Rear half of a three-pole 250 A breaker's case; 100,000 a year. It carries everything and keeps poles apart: 6 kV, arc pressure, heaters at 125 °C. x across, y toward line end, z from panel, mm.
- Poles x = 0, ±35. Panel screws M4 (±17.5, ±63).
- Terminal straps 22 wide, undersides z 20, M8 nuts beneath at y ±72; bars 25 wide.
- Straps and heaters 18 wide, seated at z 7: y 35 to 53, -45 to -25.5. Rear screws M4 at y 46.5, -58; M3 at y -40.
- Mechanism 35 wide, y -24 to 27, M3 screws (±11, -19.5 and 22.7); trip units 26 wide.
- Crossbar necks 11 diameter (y 0, z 18.6); trip bar 6 (-29, 41), spring under (44.5, -20), z 31.
- Arc chutes 23 wide, y 33 to 54, from z 4.
- Front moulding meets it at z 35; 2.9 tapping screws (±17.5, ±72), (±47.5, -55.5), (±48.7, 58).
- Rear cover 1.5 thick, screws (-17.5, -42), (17.5, 42).

Heat and arcs rule out a plastic that melts, so I choose BMC, compression moulded, with 0.5 degree of draft and no snaps.

Each pole lies in a channel 28 mm wide, which leaves 7 mm of solid wall between poles, or 3 mm beside the wider mechanism. The floor is 4 mm thick, or 2.5 where the rear cover is let in. The arc chambers are narrower, 24 mm, so the walls that take the pressure are thicker: 11 mm between poles and 5.5 outside.

A flat joint at z 35 would give gas and creepage a straight path. Lips 1.5 mm thick and 5 high therefore stand round the arc chambers, and tongues 3 high beside the heaters.

Crossbar and trip bar drop into open half-round seats with 0.12 mm of play on the radius. The M8 nuts sit in hexagonal traps, 0.3 to 0.4 mm wider than the nut, so they cannot turn. Low ribs locate the mechanism's feet before its screws go in. Screw heads at the back are sunk below the rear cover.

The part in FreeCAD (millimetres):

```python
"""Base."""

import math

import FreeCAD as App
import Part
from FreeCAD import Vector

WIDTH, LENGTH, PITCH, DRAFT = 105, 165, 35, 0.5
POLES, RIBS = (-PITCH, 0, PITCH), (-PITCH / 2, PITCH / 2)
FLOOR = 4
SEAT = 7
SPLIT = 35
END_W = 101
END_STEP = 7
BAY_Y = 60.5
BAR_BAY_W, BAR_BAY_R = 25.8, 1.5  # round the pads the bays take bars 25 wide
BARRIER_W, BARRIER_DEPTH = 4, 6
FIXINGS = [(x, y) for x in RIBS for y in (-63, 63)]  # M4 panel screws on 35 x 126
RIB_SCREWS = [(x, y) for x in RIBS for y in (-72, 72)]
CORNER_SCREWS = [(side * x, y) for side in (-1, 1) for x, y in ((47.5, -55.5), (48.7, 58))]
CASE_SCREW_Z, SHORT_SCREW_L, LONG_SCREW_L = 53, 25, 32  # the long ones hold the arc chambers shut
CASE_SCREWS = {length: [(x, y) for x, y in RIB_SCREWS + CORNER_SCREWS if end * y > 0] for end, length in ((-1, SHORT_SCREW_L), (1, LONG_SCREW_L))}
SIDE_GROOVE = (-14, -3.5)
CHANNEL_W, CHANNEL_Y, GATE_W = 28, (-52, 30), 18.8
CHAMBER_W, CHAMBER_Y, CHAMBER_R, ARM_GATE_W = 24, (32.6, 54.5), 2, 9.5  # arc chambers
LIP_T, LIP_H = 1.5, 5  # round each chamber a lip stands into the cover, against gas and creepage
LINE_GATE = (CHAMBER_Y[1] - 1, BAY_Y + 2)
WELL_W, WELL_Y = 36, (-24, 30)  # the mechanism's room
TONGUE_H = 3  # tongues lengthen the creepage through the case joint beside the trip units
TONGUES = [((-49.7, 49.7), 1.4, (CHANNEL_Y[0], -30)), (RIBS, 2.4, (CHANNEL_Y[0], -33))]
BACK_T, BACK_LIP_Y, BACK_LIP_H = 1.5, (-2, 58), 5
BACK_SCREWS = [(-PITCH / 2, -42), (PITCH / 2, 42)]
STUB_W = 24  # of the rear cover's gate
HEAD_Z = 5  # seat of the screws from the back
PILOT_D, CASE_PILOT_D = 2.3, 2.6  # for ST2.9 screws
BUTTON_AT = (44.5, -20)
TERMINAL_Y = 72
PAD_Y = (63.5, 82.5)
PAD_Z = 24
STRAP_T = 4
TERMINALS = [(x, y) for y in (TERMINAL_Y, -TERMINAL_Y) for x in POLES]
NUT_AF = 13
NUT_H = 6.8
STRAP_W = 18
LINE_PATH = [(PAD_Y[1], PAD_Z - STRAP_T / 2), (57.8, PAD_Z - STRAP_T / 2), (53, SEAT + STRAP_T / 2), (35, SEAT + STRAP_T / 2)]
LINE_SCREW_Y = 46.5
LINE_SCREW_Z = 4.5
LOAD_SCREW_Y = -58
LOAD_SCREW_Z = 18
CONTACT_Y = 40
HEATER_T = 2.5
HEATER_Y = -45.25
HEATER_SCREW_Y = -40
HEATER_PATH = [(-56, PAD_Z + HEATER_T / 2), (HEATER_Y, PAD_Z + HEATER_T / 2), (HEATER_Y, SEAT + HEATER_T / 2), (-25.5, SEAT + HEATER_T / 2)]
CROSSBAR = (0, 18.6)
NECK_D = 11
SHEET = 1.5
PLAY = 0.1
TRIP_BAR = (-29, 41)
FRAME_X = 15.2
FEET = (-19.5, 22.7)
FOOT_L = 7.5
FRAME_SCREW_X = 11
BAR_D = 6
POST_Z = 31
FOOT_NUTS = [(x, y) for x in (-FRAME_SCREW_X, FRAME_SCREW_X) for y in FEET]
FRAME_SCREWS = FOOT_NUTS + [(x, HEATER_SCREW_Y) for x in POLES]


def outline(corners, z, inset, radius):
    """Start, middle, end and centre of each corner's round, on an anticlockwise polygon set in."""
    points = [Vector(x, y, z) for x, y in corners]
    rounds = []
    for before, corner, after in zip(points[-1:] + points[:-1], points, points[1:] + points[:1]):
        a = (corner - before).normalize()
        b = (after - corner).normalize()
        a, b = Vector(-a.y, a.x, 0), Vector(-b.y, b.x, 0)  # inward normals of the two sides
        centre = corner + (a + b) * ((inset + radius) / (1 + a.dot(b)))
        middle = centre - (a + b).normalize() * radius
        rounds.append((centre - a * radius, middle, centre - b * radius, centre))
    return rounds


def cap(rounds, radius):
    """The flat face within an outline."""
    edges = []
    for (start, middle, end, _), following in zip(rounds, rounds[1:] + rounds[:1]):
        if radius:
            edges.append(Part.Arc(start, middle, end).toShape())
        edges.append(Part.makeLine(end, following[0]))
    return Part.Face(Part.Wire(edges))


def drafted(corners, z0, z1, radius=0):
    """A prism on the plan that narrows by the draft from z0 to z1."""
    inset = abs(z1 - z0) * math.tan(math.radians(DRAFT))
    end_radius = radius - inset if radius else 0
    near = outline(corners, z0, 0, radius)
    far = outline(corners, z1, inset, end_radius)
    faces = [cap(near, radius), cap(far, end_radius)]
    for i in range(len(near)):
        j = (i + 1) % len(near)
        side = [near[i][2], near[j][0], far[j][0], far[i][2], near[i][2]]
        faces.append(Part.Face(Part.makePolygon(side)))
        if radius:
            slant = Part.makeLine(near[i][0], far[i][0])
            faces.append(slant.revolve(near[i][3], Vector(0, 0, 1), 90))
    return Part.Solid(Part.Shell(faces))


def blocks(xs, width, ys, z0, z1, radius=0):
    """Drafted pads or pockets, one at each x, between two ys."""
    corners = [(-width / 2, min(ys)), (width / 2, min(ys)), (width / 2, max(ys)), (-width / 2, max(ys))]
    block = drafted(corners, z0, z1, radius)
    return [block.translated(Vector(x, 0, 0)) for x in xs]


def posts(places, d, z0, z1):
    """Drafted bosses or cored holes."""
    height = abs(z1 - z0)
    end_radius = d / 2 - height * math.tan(math.radians(DRAFT))
    direction = Vector(0, 0, 1 if z1 > z0 else -1)
    return [Part.makeCone(d / 2, end_radius, height, Vector(x, y, z0), direction) for x, y in places]


def side_recesses(x, ys, z0, z1):
    """Takes both sides of the case back to x."""
    return blocks((-x - 5, x + 5), 10, ys, z0, z1)


def case_plan():
    x, y = WIDTH / 2, LENGTH / 2
    half = [(x, y - END_STEP), (END_W / 2, y - END_STEP), (END_W / 2, y)]
    for rib in reversed(RIBS):  # slots for phase barriers
        right, left = rib + BARRIER_W / 2, rib - BARRIER_W / 2
        half += [(right, y), (right, y - BARRIER_DEPTH), (left, y - BARRIER_DEPTH), (left, y)]
    half += [(-END_W / 2, y), (-END_W / 2, y - END_STEP), (-x, y - END_STEP)]
    return half + [(-px, -py) for px, py in half]


def back_plan(play):
    x, lip_x = 92 / 2 + play, WIDTH / 2 + play
    low, high = BACK_LIP_Y[0] - play, BACK_LIP_Y[1] + play
    tab_x, tab_y = 16 / 2 + play, LOAD_SCREW_Y - 12 / 2 - play
    corners = [(-x, -high)]
    for pole in POLES:
        corners += [(pole - tab_x, -high), (pole - tab_x, tab_y), (pole + tab_x, tab_y), (pole + tab_x, -high)]
    return corners + [(x, -high), (x, low), (lip_x, low), (lip_x, high), (-lip_x, high), (-lip_x, low), (-x, low)]


def around(y, length):
    return y - length / 2, y + length / 2


pedestal, lip = PAD_Z - STRAP_T, SPLIT + LIP_H
base = drafted(case_plan(), SPLIT, 0)
for end in (-1, 1):
    base = base.cut(blocks(POLES, BAR_BAY_W, (end * BAY_Y, end * LENGTH), SPLIT, pedestal, BAR_BAY_R))
    base = base.cut(blocks(POLES, 22, (end * 66.5, end * 80), 0, 4.5, 2))  # coring

# pole channels, arc chambers, gates for arms and straps, and nut traps
base = base.cut(blocks(POLES, CHANNEL_W, CHANNEL_Y, SPLIT, FLOOR))
base = base.cut(blocks([0], WELL_W, WELL_Y, SPLIT, FLOOR, 1)).removeSplitter()
base = base.fuse(blocks(POLES, CHAMBER_W + 2 * LIP_T, (CHANNEL_Y[1], CHAMBER_Y[1] + LIP_T), SPLIT, lip, CHAMBER_R + LIP_T)).removeSplitter()
base = base.cut(blocks(POLES, CHAMBER_W, (CHAMBER_Y[0], CONTACT_Y), lip, FLOOR))
base = base.cut(blocks(POLES, CHAMBER_W, (CONTACT_Y - 3, CHAMBER_Y[1]), lip, FLOOR, CHAMBER_R)).removeSplitter()
base = base.cut(blocks(POLES, ARM_GATE_W, (CHANNEL_Y[1] - 1, CHAMBER_Y[0] + 1), lip, SEAT + STRAP_T))
base = base.cut(blocks(POLES, GATE_W, LINE_GATE, lip, SEAT))
base = base.cut(blocks(POLES, GATE_W, (CHANNEL_Y[0] + 1, -BAY_Y - 2), SPLIT, pedestal)).removeSplitter()
nut_r = (NUT_AF / 2 + 0.2) / math.cos(math.radians(30))
hexagon = [(nut_r * math.cos(math.radians(60 * i)), nut_r * math.sin(math.radians(60 * i))) for i in range(6)]
trap = drafted(hexagon, pedestal, pedestal - NUT_H - 0.2)
base = base.cut([trap.translated(Vector(x, y, 0)) for x, y in TERMINALS])
base = base.cut(posts(TERMINALS, 9, pedestal, SEAT))

# seats of straps, heaters and frame, ribs that locate the frame, and the trip bar's spring post
base = base.fuse(blocks(POLES, STRAP_W, (LINE_PATH[-1][0], CHAMBER_Y[1]), FLOOR, SEAT)).removeSplitter()
base = base.fuse(blocks(POLES, STRAP_W, (HEATER_Y, HEATER_PATH[-1][0]), FLOOR, SEAT)).removeSplitter()
shelves, shelf_w = (-FRAME_SCREW_X - 2, FRAME_SCREW_X + 2), 13.2
for y, end, wall in zip(FEET, (-1, 1), WELL_Y):
    base = base.fuse(blocks(shelves, shelf_w, (y - end * (FOOT_L / 2 + 1), wall + end), FLOOR, SEAT)).removeSplitter()
    base = base.fuse(blocks((-FRAME_X, FRAME_X), 8, (y + end * (FOOT_L / 2 + PLAY), wall + end), SEAT, SEAT + SHEET)).removeSplitter()
base = base.fuse(blocks([BUTTON_AT[0] + 1.9], 8, around(BUTTON_AT[1], 7), FLOOR, POST_Z, 1)).removeSplitter()
base = base.fuse(posts([BUTTON_AT], 3, POST_Z, POST_Z + 3)).removeSplitter()

# bearings of crossbar and trip bar
base = base.cut(blocks(RIBS, 10, around(CROSSBAR[0], NECK_D + 5), SPLIT, CROSSBAR[1]))
base = base.fuse(blocks(RIBS, PITCH - CHANNEL_W, around(TRIP_BAR[0], BAR_D + 4), SPLIT, TRIP_BAR[1])).removeSplitter()
for (y, z), d in ((CROSSBAR, NECK_D), (TRIP_BAR, BAR_D)):
    base = base.cut(Part.makeCylinder(d / 2 + 0.12, 2 * PITCH, Vector(-PITCH, y, z), Vector(1, 0, 0)))
for xs, width, ys in TONGUES:
    base = base.fuse(blocks(xs, width, ys, SPLIT, SPLIT + TONGUE_H)).removeSplitter()

# grooves for accessory wires, and the rear cover's recess
base = base.cut(side_recesses(WIDTH / 2 - 0.9, SIDE_GROOVE, 0, SPLIT))
base = base.cut(side_recesses(WIDTH / 2 - 1.5, (CHANNEL_Y[0], BACK_LIP_Y[1] + 0.2), 0, BACK_LIP_H + 0.2))
base = base.cut(drafted(back_plan(0.2), 0, BACK_T))
base = base.cut(blocks([0], STUB_W + 2, around(BACK_LIP_Y[1], 1.6), 0, BACK_T)).removeSplitter()

# screw holes
base = base.cut(posts(FIXINGS, 5.1, 0, SPLIT))
for length, places in CASE_SCREWS.items():
    base = base.cut(posts(places, CASE_PILOT_D, SPLIT, CASE_SCREW_Z - length - 1.5))
base = base.cut(posts(RIB_SCREWS, 5, 0, CASE_SCREW_Z - LONG_SCREW_L - 4))
base = base.cut(posts(BACK_SCREWS, 8.4, BACK_T, BACK_T + 0.9))
base = base.cut(posts(BACK_SCREWS, PILOT_D + 0.1, BACK_T, 11))
for y, seat, strap in ((LINE_SCREW_Y, LINE_SCREW_Z, SEAT), (LOAD_SCREW_Y, LOAD_SCREW_Z, pedestal)):
    base = base.cut(posts([(x, y) for x in POLES], 8.8, BACK_T, seat))
    base = base.cut(posts([(x, y) for x in POLES], 4.5, seat, strap))
base = base.cut(posts(FRAME_SCREWS, 6.4, BACK_T, HEAD_Z))
base = base.cut(posts(FRAME_SCREWS, 3.5, HEAD_Z, SEAT))

result = base.removeSplitter()
Part.show(result)
```
